A light mast can be fitted to an aircraft's body, and this part is its foot.
- It sits on a clamp's flat pad, 10 mm long and 18 mm wide, with two M3 threads 9 mm apart across the width. Their centre is the datum.
- The mast stands to one side of the pad. It needs a 9 mm hole 27 mm from the datum, and 4 mm holes at 15 and 39 mm, all in one line square to the row of threads.
- The mast loads the part with up to 20 N at the 9 mm hole, square to its face.
- It stays on in all weathers, and people's sleeves brush past it.
- One for each aircraft, 120 a year.

Pad and mast holes lie in one plane, so a flat strip will do. I cut it by laser from 3 mm 5052, 62 mm long and 19 mm wide, a little more than the pad.

The load bends it most at the row of screws, where two 3.4 mm holes leave 12.2 mm of width. There 20 × 27 = 540 N mm on 12.2 × 3²/6 = 18 mm³ gives 30 MPa, so the mast can be knocked without bending its foot for good.

The holes for the mast follow at 15, 27 and 39 mm, and there is a further 4 mm hole at 49 mm. The strip ends 6 mm behind the screws, just past the pad. Corners of 5 mm radius don't catch sleeves. It is anodised in its natural colour.

The model, in OpenSCAD:

```openscad
// Mast bracket.

$fn = 96;

clear_m3 = 3.4;
mast_w = 10;
mast_plate = [62, 19, 3];
mast_plate_screws = 4.5;
mast_holes = [[-15, 4], [-27, 9], [-39, 4], [-49, 4]];  // [x, diameter]
corner_r = 5;

module mast_bracket_outline() {
    difference() {
        translate([mast_w / 2 + 1 - mast_plate[0], -mast_plate[1] / 2])
            offset(r = corner_r) offset(delta = -corner_r)
                square([mast_plate[0], mast_plate[1]]);
        for (y = [mast_plate_screws, -mast_plate_screws])
            translate([0, y]) circle(d = clear_m3);
        for (hole = mast_holes)
            translate([hole[0], 0]) circle(d = hole[1]);
    }
}

thickness = mast_plate[2];

linear_extrude(height = thickness) mast_bracket_outline();
```
